- Closes the underside of a small servo, supports its circuit board and backs its motor. 100,000 a year.
- Datum: underside z = 0, case centre x = y = 0. Joint with the case above at z 4.4; outline 38.5 x 19 mm, case opening 36.3 x 16.8 mm.
- Board: 34.5 x 15 mm, z 3 to 4. Ribs of the case, 1.2 mm wide, press on it at x -12.6 (the -y side) and x -7.5 (the +y side).
- Motor: 15.5 mm can at x 9.2, ending at z 4; its 4 mm rear dome passes through the board to z 2.6.
- Four 2 mm screws at x ±16.9, y ±7.15, heads 3.4 x 1.3 mm, seated at z 2.8.
- A rubber lead grommet rests on the joint at the -x end and needs free space inside.
- It must not close if turned end for end.

This is a shallow tray with several supports at fixed heights, which moulding forms in one shot. Glass-filled nylon stays stiff under the screw heads, where 1.6 mm of material takes the clamping.

The floor is 1.1 mm thick and the side walls 1.7 mm, leaving the board 0.3 mm all round. Thin ledges rise to z 3 under the two case ribs, so the board is held between rib and ledge. Two more support it by the motor. A small ring meets the motor's dome at z 2.6 and keeps the motor from dropping.

The can dips 0.4 mm below the joint, and the tray is only 15.6 mm wide inside. The side walls are therefore cut back beside the can.

A 0.8 mm lip locates the cover in the case. It stops short of the grommet and of one rib, and has a gap for the other. Turned round, the lip strikes a rib and the cover stands open. The corners are relieved 1.5 mm, level with the screw heads.

CAD program (CadQuery, mm):

```python
"""Bottom cover."""

from math import radians, tan
import cadquery as cq

CASE_L, CASE_W, CASE_R = 38.5, 19, 1
BOTTOM_H, SLEEVE_H, BAND_H = 4.4, 16, 2.4
MIDDLE_H = SLEEVE_H + BAND_H
DECK_Z = BOTTOM_H + MIDDLE_H
WALL, DRAFT = 1.1, 0.5
SLOPE = tan(radians(DRAFT))
FIT = 0.05
ROOT_R = 0.3
PLAY = 0.16
SCREW_X, SCREW_Y = 16.9, 7.15  # case screws
SCREW_HEAD_D = 3.4
SCREW_CLEAR_D = 2.2
SCREW_SEAT_Z = 2.8
CORNERS = [(i * SCREW_X, j * SCREW_Y) for i in (-1, 1) for j in (-1, 1)]
OUTPUT_CENTRES, PIN_CENTRES = 10.4, 8.4
OUTPUT_X = -9.6
MIDDLE_X = OUTPUT_X + OUTPUT_CENTRES
MOTOR_X = MIDDLE_X + PIN_CENTRES  # the motor's shaft
DECK_T = 1.8
LIP_H = 0.8
KEY_RIBS = [(-12.6, -1), (-7.5, 1)]  # x and side of the two ribs that key the board and hold it down
KEY_T = 1.2
KEY_Y = 5.9
RELIEF_H, RELIEF_PAST, RELIEF_R, FOOT_R = 1.5, 1.35, 0.5, 0.4  # corner reliefs: height, reach past the screw, radii
BOTTOM_WALL, BOTTOM_POST_R = 1.7, 2.6
LEDGE_Y, LEDGE_T = 6.7, 0.8  # the board's ledges under the motor
MOTOR_RELIEF_L, MOTOR_PAD_D, MOTOR_PAD_BORE_D = 5, 3.6, 2  # the side walls give way beside the motor's can, and a ring backs its dome
LIP_START_X, LIP_LEAD_IN = -11.7, 0.2  # no lip at the grommet's end
MOTOR_L = 17
MOTOR_DOME_H = 1.4
BOARD_T, BOARD_GAP = 1, 0.3
BOARD_TOP = DECK_Z - DECK_T - MOTOR_L
BOARD_Z = BOARD_TOP - BOARD_T
UP = (True, True, False)


def level(z):
    return cq.Workplane("XY", origin=(0, 0, z))


def facing_down(z):
    return cq.Workplane(cq.Plane((0, 0, z), (1, 0, 0), (0, 0, -1)))


def room_plan(inset, post_r):
    """The case's outline set in by a wall, notched round the four screw posts."""
    return (
        cq.Sketch()
        .rect(CASE_L - 2 * inset, 2 * (SCREW_Y - post_r))
        .rect(2 * (SCREW_X - post_r), CASE_W - 2 * inset)
        .clean()
        .vertices(">X or <X or >Y or <Y")
        .fillet(ROOT_R)
        .reset()
        .vertices(cq.selectors.BoxSelector((-SCREW_X, -SCREW_Y, -1), (SCREW_X, SCREW_Y, 1)))
        .fillet(post_r)
        .reset()
    )


def room(inset, post_r, mouth, floor):
    """A room of that plan, drafted from its mouth to its floor."""
    lean = SLOPE * abs(floor - mouth)
    return (
        cq.Workplane("XY")
        .placeSketch(
            room_plan(inset + lean, post_r + lean).moved(cq.Location(cq.Vector(0, 0, floor))),
            room_plan(inset, post_r).moved(cq.Location(cq.Vector(0, 0, mouth))),
        )
        .loft(ruled=True)
        .faces("<Z")
        .edges()
        .fillet(ROOT_R - FIT)
    )


def corner_blocks(radius, height):
    """The case's four corners, each rounded about its screw."""
    return (
        cq.Workplane("XY")
        .pushPoints([(x * (1 + radius / SCREW_X), y * (1 + radius / SCREW_Y)) for x, y in CORNERS])
        .rect(4 * radius, 4 * radius)
        .extrude(height)
        .edges("|Z")
        .fillet(radius)
    )


counterbore = SCREW_HEAD_D + 0.2
cover = (
    facing_down(BOTTOM_H)
    .placeSketch(cq.Sketch().rect(CASE_L, CASE_W).vertices().fillet(CASE_R).reset())
    .extrude(BOTTOM_H, taper=2 * DRAFT)
    .cut(corner_blocks(RELIEF_PAST, RELIEF_H))
    .cut(level(0).pushPoints(CORNERS).circle(counterbore / 2 + FIT).extrude(RELIEF_H))
)
cover = (
    cover.edges()
    .filter(lambda e: FOOT_R <= e.Center().z <= RELIEF_H - FOOT_R)
    .filter(lambda e: abs(e.Center().x) > SCREW_X + 1 or abs(e.Center().y) > SCREW_Y + 1)
    .fillet(RELIEF_R)
)
cover = cover.faces("<Z").edges().fillet(FOOT_R)

# Lips and tray. Turned end for end, a lip strikes a key rib of the middle case and the cover stands open
lip = (
    level(BOTTOM_H)
    .placeSketch(room_plan(WALL + PLAY / 2, BOTTOM_POST_R))
    .extrude(LIP_H)
    .intersect(
        cq.Workplane("XY", origin=(LIP_START_X, 0, BOTTOM_H)).box(CASE_L, CASE_W, LIP_H, centered=(False, True, False))
    )
    .faces(">Z")
    .edges()
    .chamfer(LIP_LEAD_IN)
)
tray_l, tray_w = CASE_L - 2 * BOTTOM_WALL, CASE_W - 2 * BOTTOM_WALL
cover = (
    cover.union(lip)
    .cut(level(BOTTOM_H).rect(tray_l, tray_w).extrude(LIP_H))
    .cut(level(BOTTOM_H + LIP_H - LIP_LEAD_IN).rect(tray_l, tray_w).extrude(LIP_LEAD_IN, taper=-30))
    .cut(
        level(BOTTOM_H)
        .pushPoints([(x, side * CASE_W / 2) for x, side in KEY_RIBS])
        .box(KEY_T + 2 * BOARD_GAP, 2 * BOTTOM_WALL, LIP_H, centered=UP)
    )
    .cut(room(BOTTOM_WALL, BOTTOM_POST_R, BOTTOM_H, WALL))
)

# Ledges under the key ribs and under the motor, the ring behind the motor's dome, and seats for the screws' heads
for x, side, y in [(*rib, KEY_Y) for rib in KEY_RIBS] + [(MOTOR_X + MOTOR_RELIEF_L / 2, j, LEDGE_Y) for j in (-1, 1)]:
    cover = cover.union(
        level(WALL)
        .center(x, side * (y + CASE_W / 2 - WALL) / 2)
        .box(LEDGE_T, CASE_W / 2 - WALL - y, BOARD_Z - WALL, centered=UP)
    )
cover = cover.cut(
    level(BOARD_TOP - BOARD_GAP).center(MOTOR_X, 0).box(MOTOR_RELIEF_L, CASE_W - 2 * WALL, BOTTOM_H, centered=UP)
)
cover = cover.union(
    level(WALL)
    .center(MOTOR_X, 0)
    .circle(MOTOR_PAD_D / 2)
    .circle(MOTOR_PAD_BORE_D / 2)
    .extrude(BOARD_TOP - MOTOR_DOME_H - WALL)
)
cover = (
    cover.copyWorkplane(facing_down(RELIEF_H))
    .pushPoints(CORNERS)
    .cboreHole(SCREW_CLEAR_D, counterbore, SCREW_SEAT_Z - RELIEF_H, depth=BOTTOM_H - RELIEF_H)
)

result = cover
```
